The user of a benchtop coater sets the argon flow by hand on a fine metering valve. This part is what the fingers turn.

Heights are above the deck, with the valve shut.

- Spindle: 4 mm across, ends at 25.5 mm. From 16.5 mm upward it has a flat, 1.5 mm from the axis.
- Around it, and fixed: panel nuts up to 8 mm, a 12 mm neck up to 9 mm, a 10 mm bonnet up to 13.5 mm.
- The spindle rises 3.5 mm in ten turns, from no flow to 4 sccm. Work needs 0.35 to 1.4 sccm, set to about 0.05 sccm.
- It must not slip on the spindle, and must come off for service.
- The chamber's base begins 29.7 mm from the spindle's axis; fingers need room between.
- Black, to match the deck.
- Room at 15 to 35 °C, 100 a year.

Fine setting calls for a rim that moves far for little flow. At 22 mm across, a tenth of a turn moves the rim by π × 22 / 10 = 7 mm and changes the flow by 0.04 sccm. That size still leaves almost 19 mm for fingers beside the chamber's base.

I turn it from black acetal bar. The colour goes right through, so it needs no coating, and at 100 a year a mould would not pay.

The knob is 29 mm high and tapers to 20 mm, with its top edge rounded to 3 mm. Its foot stays 1 mm above the valve's neck when shut. A recess 12 mm wide and 5 mm deep goes over the bonnet, with 1 mm around it and 1.5 mm above.

The 4 mm bore ends 2 mm beyond the spindle. An M3 cross hole, 10.5 mm above the foot, meets the flat, so a set screw there locks the knob against turning. An 8 mm screw ends about 1 mm below the surface, out of the fingers' way.

The part in CadQuery (millimetres):

```python
"""Knob. Its foot is at z = 0, which is 10 mm above the deck with the valve shut.

KNOB_Z, SHANK_TOP and GRUB_Z are heights from the deck's underside, 1.5 mm below its top.
"""

import cadquery as cq

KNOB_D = 22
KNOB_TOP_D = 20
KNOB_Z = 11.5
KNOB_H = 29
SHANK_D = 4
SHANK_TOP = 27
GRUB_Z = 22
SKIRT_D = 12
KNOB_SKIRT = 5


def rod(d, z0, z1):
    return cq.Workplane("XY", origin=(0, 0, z0)).circle(d / 2).extrude(z1 - z0)


knob = (
    cq.Workplane("XZ")
    .polyline([(0, 0), (KNOB_D / 2, 0), (KNOB_TOP_D / 2, KNOB_H), (0, KNOB_H)])
    .close()
    .revolve(360, (0, 0, 0), (0, 1, 0))
    .faces(">Z")
    .edges()
    .fillet(3)
)
grub = (
    cq.Workplane("XZ", origin=(0, 0, GRUB_Z - KNOB_Z))
    .circle(3 / 2)
    .extrude(-KNOB_D)
)

result = (
    knob
    .cut(rod(SKIRT_D, 0, KNOB_SKIRT))
    .cut(rod(SHANK_D, 0, SHANK_TOP + 2 - KNOB_Z))
    .cut(grub)
)
```
